Three metered positions stand one above another in a sealed column. With the cover off one position, a barrier must part it from the position below. It works with a plastic shield whose floor is already there.

Datum: the left fixing screw and the front of the two clips it screws to. Both screws are M5; the right one is 305 mm across and 43 mm lower.

- The shield's floor has its underside 12 mm below datum and runs from 30 to 90.5 mm behind it.
- Live bolt heads start 84 mm behind datum, 5 mm above it. A loose copper washer, 32 mm across, must not bridge from them to steel.
- From 300.5 mm across to the right wall at 330.5, two spanner lanes stay open: 7 above to 23 below datum, and 80 to 110 below.
- The utility's test opening begins 13 mm above datum.
- Covers lie 20 mm in front.
- The left wall is 25.5 mm left of datum. The cabinet's front opening, through which the barrier goes in and out, runs from 5.5 mm left of datum to 310.5 mm across.

It must unscrew from the front for service. 4,000 a year.

A single sheet, laser cut and bent twice, closes most of the gap at 4,000 a year without special tools. It is 1.5 mm galvanised steel and stays as galvanised.

The shelf runs back level with the underside of the shield's floor and laps it by 13.5 mm. It stops 43.5 mm behind the clips' front, about 41 mm short of the nearest live bolt head, so a 32 mm washer can't reach across.

At the front the upper edge turns forward 14 mm, which stiffens the span and leaves 6 mm to the covers. That edge is 12 mm above the left screw, 1 mm below the test opening.

The folded length ends before the spanner lanes. From there a flat ear, 14 mm wide, drops beside the upper lane and turns right to its screw between the two lanes. A straight barrier would have put its right end across the upper lane. The shelf leaves 20.5 mm open to the left wall and 45.5 mm to the right one. A loose washer can drop through there to the live position below, so both openings must be covered with insulating blanket before live work above them. The 6 mm holes give the M5 screws some play over welded clips.

CAD program (FreeCAD, mm):

```python
"""Cross barrier. Rail with a shelf that reaches back under the tap shield's floor; together they part two positions.
Origin on the clips' front, level with the left screw and 152.5 to the right of it; X to the right, Y up, Z toward the covers."""

import math
import FreeCAD as App
import Part
from FreeCAD import Vector

T = 1.5  # sheet, and the inside radius of its short bends
BEND = 2 * T  # what such a bend takes of each outer face
WIDTH = 566
NECK = 4.5
DIVIDER_X = 202.5
METER_X = 382
FORK_BOLT_X = 545
LANE = 30  # kept free in front of each fork nut, for a socket spanner
LANE_X = FORK_BOLT_X - LANE / 2
M5_FREE = 6
CLIP = dict(reach=25.5)
RAIL_WALLS = [(DIVIDER_X + T, 1), (WIDTH - NECK - T, -1)]
RAIL_D = 185.5
RAIL_L = 315
RAIL_H = 14
SHELF_Y, SHELF_D = -12, 142  # of a cross barrier; its edge is further from the taps' bolts than a contact washer is wide
CROSS_BARRIER_DROP = 43
RAIL_EAR = 14


def rounded(points, radii):
    """Edges of an open polyline with rounded corners."""
    edges = []
    start = points[0]
    for a, p, b, r in zip(points, points[1:], points[2:], radii):
        u, v = (a - p).normalize(), (b - p).normalize()
        half = u.getAngle(v) / 2
        inward = (u + v).normalize()
        setback = r / math.tan(half)
        first, last = p + u * setback, p + v * setback
        middle = p + inward * (r / math.sin(half) - r)
        edges.append(Part.LineSegment(start, first).toShape())
        edges.append(Part.Arc(first, middle, last).toShape())
        start = last
    edges.append(Part.LineSegment(start, points[-1]).toShape())
    return edges


def bent(line, t=T, r=T):
    """Section of a bent sheet: the metal lies to the left of the line, and r is the inside radius of all bends."""
    near = [Vector(0, y, z) for y, z in line]
    ways = [(b - a).normalize() for a, b in zip(near, near[1:])]
    lefts = [Vector(0, -w.z, w.y) for w in ways]
    far = [p + (a + b) * (t / (1 + a.dot(b))) for p, a, b in zip(near, lefts[:1] + lefts, lefts + lefts[-1:])]
    outside = [a.cross(b).x > 0 for a, b in zip(ways, ways[1:])]
    edges = rounded(near, [r + t if o else r for o in outside])
    edges.append(Part.LineSegment(near[-1], far[-1]).toShape())
    edges += rounded(far[::-1], [r if o else r + t for o in outside[::-1]])
    edges.append(Part.LineSegment(far[0], near[0]).toShape())
    return Part.Face(Part.Wire(edges))


def fold_across(line, x0, x1):
    """Sheet with its bends along X; the line is in Y and Z."""
    return bent(line).translated(Vector(x0, 0, 0)).extrude(Vector(x1 - x0, 0, 0))


def block(xs, ys, zs):
    return Part.makeBox(xs[1] - xs[0], ys[1] - ys[0], zs[1] - zs[0], Vector(xs[0], ys[0], zs[0]))


def holes(d, z0, z1, places):
    return [Part.makeCylinder(d / 2, z1 - z0, Vector(x, y, z0)) for x, y in places]


RAIL_HOLE_X = [x + way * CLIP["reach"] - METER_X for x, way in RAIL_WALLS]
RAIL_END = LANE_X - METER_X - RAIL_EAR - T  # of its folds, on the right


def rail_ends(rail, width, drop):
    """A hole on the left; on the right an ear that runs down, beside the spanner's lane, to its clip."""
    stem, foot = (RAIL_END + T, LANE_X - METER_X), (-drop - RAIL_EAR / 2, RAIL_EAR / 2 - drop)
    ear = [
        block((RAIL_END, stem[1]), (BEND + T - width / 2, width / 2 - BEND - T), (0, T)),
        block(stem, (foot[0], 0), (0, T)),
        block((stem[0], RAIL_L / 2), foot, (0, T)),
    ]
    rail = rail.multiFuse(ear).removeSplitter()
    return rail.cut(holes(M5_FREE, 0, T, list(zip(RAIL_HOLE_X, (0, -drop)))))


barrier = fold_across(
    [(SHELF_Y, SHELF_D - RAIL_D), (SHELF_Y, 0), (-SHELF_Y, 0), (-SHELF_Y, RAIL_H)], -RAIL_L / 2, RAIL_END
)
barrier = rail_ends(barrier, -2 * SHELF_Y, CROSS_BARRIER_DROP)

result = barrier
Part.show(result)
```
